Cameras are fitted to their sleds on the bench and then slid into a closed tube from its end. Design the sled. Datum: the middle of the tube's length and the centre of its width.

- The tube is 153.2 mm long. End covers close 0.4 mm beyond each end.
- It has two grooves, 2.4 mm high, whose floors lie 33 mm to one side and 34 mm to the other. Their upper lips reach 2 mm inward.
- Soft pads below press the sled up against those lips.
- The camera weighs up to 290 g. Its foot is 48 wide and 70 long, with four M3 threads at ±14 sideways, 4 and 32 ahead of the datum.
- The pod tilts from straight down to straight up, with jolts of five times gravity.
- The second pod uses the same tube turned end for end, so its grooves change sides. One sled should suit both.
- 300 a year.

The grooves already guide and hold the part, so a flat plate is enough: 2 mm aluminium 5052, laser cut and tumbled so that it slides easily.

It is 66.4 mm wide, which leaves 0.3 mm at each groove's floor. It is as long as the tube, 153.2 mm, so the end covers keep it in place when the pod points up or down, and it needs no screw of its own.

In a jolt the camera loads it with 0.29 × 49 = 14 N. Across a 65 mm span, with 70 mm of plate under the foot, that is about 5 MPa.

Because the second tube is turned round, the sled turns with it, and the camera's holes would then lie behind the middle. The plate therefore has eight 3.4 mm holes, four ahead and four behind. Each camera uses one set.

The part in FreeCAD (millimetres):

```python
"""Camera sled. Slides in the tube's grooves; two foam pads press it up against their lips."""

import FreeCAD as App
import Part
from FreeCAD import Vector

CLEAR = {2.5: 2.9, 3: 3.4, 4: 4.5, 5: 5.5, 6: 6.6}
GASKET_FITTED = 0.4
POD_WIDE = 74
POD_HALF = 84
POD_PLATE = 7
POD_WALL = 3
POD_INNER_WALL = 6
POD_TUBE = POD_HALF - POD_PLATE - GASKET_FITTED
SLED_T = 2
CAMERA_SCREWS = [(x, y) for x in (-14, 14) for y in (-32, -4)]
SIDES = (1, -1)


x0 = POD_INNER_WALL - 1.7 - POD_WIDE / 2
x1 = POD_WIDE / 2 - POD_WALL - 0.3

sled = Part.makeBox(x1 - x0, 2 * POD_TUBE, SLED_T, Vector(x0, -POD_TUBE, 0))
sled = sled.makeFillet(2, [e for e in sled.Edges if e.BoundBox.ZLength > SLED_T / 2])

holes = [
    Part.makeCylinder(CLEAR[3] / 2, SLED_T + 2, Vector(x, s * y, -1))
    for x, y in CAMERA_SCREWS
    for s in SIDES
]
sled = sled.cut(holes)

result = sled
Part.show(result)
```
